The balance controller of a powered stilt sits on a side plate above wheels that throw up floor dust, and needs a hood, 10 a year. Taking the middle of the wheel axle as datum, x aft, y right and z up, the plate's face is at y -31 with M3 threads at x -28 and 24, z 38; the board spans x -42 to 26 and z 47 to 87, its plugs reach y -47.4, its motor lead leaves aft, and a 14 mm wide plug at x 0 points down with its wires. The wall is at y -73, the deck at z 91 and the motor with its lead's outlet starts at x 37.8, a bar fills x -20 to 38, y -73 to -65 above z 76, and 10 mm posts cross at x -14.5 and 32.5, z 31. Only the right stilt of each pair has the bar and the posts; five of the ten hoods go on left ones, which are otherwise alike here.

Dust comes from below and in front, so the hood closes the front, the bottom and the outer side. The deck covers the top and the plate the back. The aft end stays open for the motor's lead. It carries no load, so walls of 1.6 mm in sintered PA12 will do, and at ten a year no mould is needed.

It reaches y -67.5, well clear of the plugs and 5.5 short of the wall, and stops 0.5 under the deck. Two ears, 3 thick, hang below the bottom, where the screws can be reached with the hood in place; they pass the posts by at least a millimetre.

A slot in the bottom, 12 x 13, lets the downward wires through but is narrower than their 14 mm plug, so the plug can't fall out. On the five right hoods the outer wall is cut away at the top round the bar, with 2 mm to spare. On the left stilt no bar fills such a cut, which would leave a hole of 52 x 17 under the deck, open to the dust that rises between hood and wall. The five left hoods therefore have no cut, and their outer wall runs up to z 90.5 over its whole length. One model serves for both: with HAS_BAR at False, as it stands here, it builds the left hood, and with True the right one.

The model, in OpenSCAD:

```openscad
// Board cover. A hood over the sensor board, open toward the deck and the motor, and slotted under the plug that points down.

$fn = 96;

CLEAR_3 = 3.4;  // ISO 273 medium
DECK_Z = 95;
DECK_T = 4;
CEILING = DECK_Z - DECK_T;
CARRIER_Y = 21;
CARRIER_T = 10;
CARRIER_OUT = CARRIER_Y + CARRIER_T;
EAR_D = 10;
EAR_T = 3;
GUIDE_X = 9;
BACKING = [58, 8, 15];  // the bar under the right stilt's deck, along x, y and z
HAS_BAR = false;  // false builds the left stilt's hood, true the right one's, which is cut for the bar
SENSOR_BOARD_X = -8;
POLE_PLUG_X = 8;  // from the board's origin; this plug opens downward
COVER_X = [-45, 30];
COVER_Z = 43;
COVER_Y = 67.5;
COVER_WALL = 1.6;
COVER_EAR_X = [-28, 24];
COVER_SLOT = [12, 13];  // passes the wires of the plug that points down, but keeps the plug in

length = COVER_X[1] - COVER_X[0];
height = CEILING - 0.5 - COVER_Z;
depth = COVER_Y - CARRIER_OUT;
eps = 0.01;

// Extrudes a profile in the unit's x and z from the carrier to the rider's left.
// The profile begins over before the carrier's face.
module from_carrier(t, over = 0) {
    translate([0, over - CARRIER_OUT, 0])
        rotate([90, 0, 0])
            linear_extrude(t + over)
                children();
}

module ear() {
    hull()
        for (z = [-EAR_D / 2, EAR_D / 2])
            translate([0, z]) circle(d = EAR_D);
}

difference() {
    union() {
        from_carrier(depth)
            translate([COVER_X[0], COVER_Z]) square([length, height]);
        from_carrier(EAR_T)
            for (x = COVER_EAR_X)
                translate([x, COVER_Z]) ear();
    }

    // the inside, open toward the deck and the motor
    from_carrier(depth - COVER_WALL, eps)
        translate([COVER_X[0] + COVER_WALL, COVER_Z + COVER_WALL])
            square([length, height]);

    // wire slot
    translate([SENSOR_BOARD_X + POLE_PLUG_X - COVER_SLOT[0] / 2,
               -CARRIER_OUT - COVER_SLOT[1],
               COVER_Z - eps])
        cube([COVER_SLOT[0], COVER_SLOT[1] + eps, COVER_WALL + 2 * eps]);

    if (HAS_BAR)
        translate([GUIDE_X, -COVER_Y, CEILING])  // passes the bar under the deck
            cube([BACKING[0] + 4, 2 * BACKING[1], 2 * BACKING[2] + 4], center = true);

    // screw holes
    from_carrier(EAR_T + eps, eps)
        for (x = COVER_EAR_X)
            translate([x, COVER_Z - EAR_D / 2]) circle(d = CLEAR_3);
}
```
